This is the lower half of a free-flooding crawler hull, 1,000 mm long. Datum is the middle of its floor's underside, with y aft. It rests on four chassis points at x ±160, y −440 and +110, each with an M12 screw from below. The screw's thread is in a 25 mm thick steel knee, welded inside to floor and side wall, which carries the load into the wall. Tracks run on both sides: their inner edges are at x ±225 and their tops 51 mm up. The hull's upper half, 680 mm wide outside, joins on 100 mm up. Inside, M8 screws hold a valve block of about 25 kg (64 × 260 pattern, centred at y +30) and an electronics box of 5 kg (200 × 120, centred at y −238). Two hoses must reach each track motor at x ±100, y +354. Water has to fill and leave the hull freely. Sixty a year are built, for silty fresh water.

Because the hull floods, the sheet carries equipment and not depth pressure, so 4 mm S235 is enough.

One laser-cut sheet with four bends makes the whole section: a belly 400 mm wide, walls 100 mm high, and wings that reach out over the tracks. The belly leaves 25 mm to each track, and the wings pass 49 mm above them. Folding avoids four seams a metre long, and the bends stiffen the floor lengthwise. The inside bend radius is 5 mm.

All openings are cut in the flat: four 13.5 mm holes for the chassis screws, eight of 9 mm for block and box, and a 40 × 76 mm slot over each motor, which lets two hose ends stand side by side. Four 25 mm holes near the belly's corners let water in and out at both ends. Left sharp from the laser, the long edges could cut the hands that meet them before the hull is welded up. They are broken by 0.3 mm in the flat, before the sheet is folded.

The part in build123d (millimetres):

```python
"""Hull tub. The solid has Y up and Z forward, and the brief's datum lies at (0, 235, 0) in it.
The y values below run aft from a point 360 ahead of that datum."""

import math
from build123d import *

SIDES = (1, -1)  # the robot's left and right; it drives toward -y
EDGE_BREAK = 0.3  # on the cut edges that a hand meets
CLEAR = {3: 3.4, 5: 5.5, 6: 6.6, 8: 9, 10: 11, 12: 13.5, 16: 17.5}  # clearance holes, ISO 273
TRACK_X = 325
TRACK_PITCH, TRACK_LINKS, SPROCKET_TEETH = 44, 68, 16
WHEELBASE = (TRACK_LINKS - SPROCKET_TEETH) * TRACK_PITCH / 2
IDLER_Y = -430
SPROCKET_Y = IDLER_Y + WHEELBASE
BEAM_T = 5
BEAM_W = 80
BEAM_TOP = 220
BEAM_OUT = TRACK_X + BEAM_W / 2 + BEAM_T
BEAM_IN = 2 * TRACK_X - BEAM_OUT
MOTOR_PLATE_T = 15
WHEEL_MOTOR = {"pilot": 100, "square": 92, "flange": 14, "shaft": 32, "body": 100, "long": 195, "ports": 165}
WHEEL_MOTOR_X = BEAM_IN - MOTOR_PLATE_T
CROSS_YS = (-80, 470)
PAD_T = 15
PAD_X = 160
HULL_T = 4
HULL_R = 5
FLOOD_D = 25
FLOOD_X = 165
FLOOD_YS = (-10, 810)
HOSE_SLOT = (40, 76)  # in the floor, over each track motor's ports
HULL_Y = 360
HULL_L = 1000
HULL_W = 680
BELLY_W = 400
BELLY_Z = BEAM_TOP + PAD_T
WING_Z = 335
MANIFOLD_Y = 390
MANIFOLD_BOLTS = (64, 260)
BOX_Y = 122
BOX_BOLTS = (200, 120)


def grid(dx, dy):
    return [(i * dx / 2, j * dy / 2) for i in (-1, 1) for j in (-1, 1)]


def left_of(way):
    return Vector(-way.Y, way.X).normalized()


def folds(path, thick, radius):
    """The bends of a sheet whose underside follows path, with the metal to its left: angle, start, end and centre of each."""
    points, found = [Vector(p) for p in path], []
    for a, b, c in zip(points, points[1:], points[2:]):
        u, v = (b - a).normalized(), (c - b).normalized()
        turn = math.atan2(u.cross(v).Z, u.dot(v))
        under = radius + thick * (turn > 0)
        back = under * math.tan(abs(turn) / 2)
        found.append((math.degrees(turn), b - u * back, b + v * back, b - u * back + left_of(u) * math.copysign(under, turn)))
    return found


def strip(path, thick, radius):
    """The section of a bent sheet."""
    points = [Vector(p) for p in path]
    lefts = [left_of(b - a) for a, b in zip(points, points[1:])]
    with BuildSketch() as section:
        with BuildLine():
            for lift in (0, thick):
                here = points[0] + lefts[0] * lift
                for k, (turn, start, end, centre) in enumerate(folds(path, thick, radius)):
                    Line(here, start + lefts[k] * lift)
                    here = TangentArc(start + lefts[k] * lift, end + lefts[k + 1] * lift, tangent=points[k + 1] - points[k]) @ 1
                Line(here, points[-1] + lefts[-1] * lift)
            for end in (0, -1):
                Line(points[end], points[end] + lefts[end] * thick)
        make_face()
    return section.sketch


def flange(path, k):
    """The underside of a bent sheet's flange k: X along the path from its corner, Z into the metal."""
    way = Vector(path[k + 1]) - Vector(path[k])
    return Plane(Vector(path[k]), way, left_of(way))


TUB_PATH = [(-HULL_W / 2 + HULL_T, WING_Z), (-BELLY_W / 2, WING_Z), (-BELLY_W / 2, BELLY_Z), (BELLY_W / 2, BELLY_Z), (BELLY_W / 2, WING_Z), (HULL_W / 2 - HULL_T, WING_Z)]
FLOOR_HOLES = [(x, middle + y) for middle, bolts in ((MANIFOLD_Y, MANIFOLD_BOLTS), (BOX_Y, BOX_BOLTS)) for x, y in grid(*bolts)]
TUB_FLOOR = flange(TUB_PATH, 2).location * Pos(BELLY_W / 2, -HULL_Y)

with BuildPart() as tub:
    extrude(strip(TUB_PATH, HULL_T, HULL_R), HULL_L / 2, both=True)
    long_edges = tub.edges().filter_by(Axis.Z).group_by(Axis.X)
    chamfer(long_edges[0] + long_edges[-1], EDGE_BREAK)  # the wings' outer edges, broken before the sheet is folded
    with Locations(TUB_FLOOR):
        with Locations(*[(s * PAD_X, y) for s in SIDES for y in CROSS_YS]):
            Cylinder(CLEAR[12] / 2, 3 * HULL_T, mode=Mode.SUBTRACT)
        with Locations(*FLOOR_HOLES):
            Cylinder(CLEAR[8] / 2, 3 * HULL_T, mode=Mode.SUBTRACT)
        with Locations(*[(s * FLOOD_X, y) for s in SIDES for y in FLOOD_YS]):
            Cylinder(FLOOD_D / 2, 3 * HULL_T, mode=Mode.SUBTRACT)
    with BuildSketch(TUB_FLOOR):
        with Locations(*[(s * (WHEEL_MOTOR_X - WHEEL_MOTOR["ports"]), SPROCKET_Y) for s in SIDES]):
            RectangleRounded(*HOSE_SLOT, 16)
    extrude(amount=HULL_T, mode=Mode.SUBTRACT)

result = tub.part
```
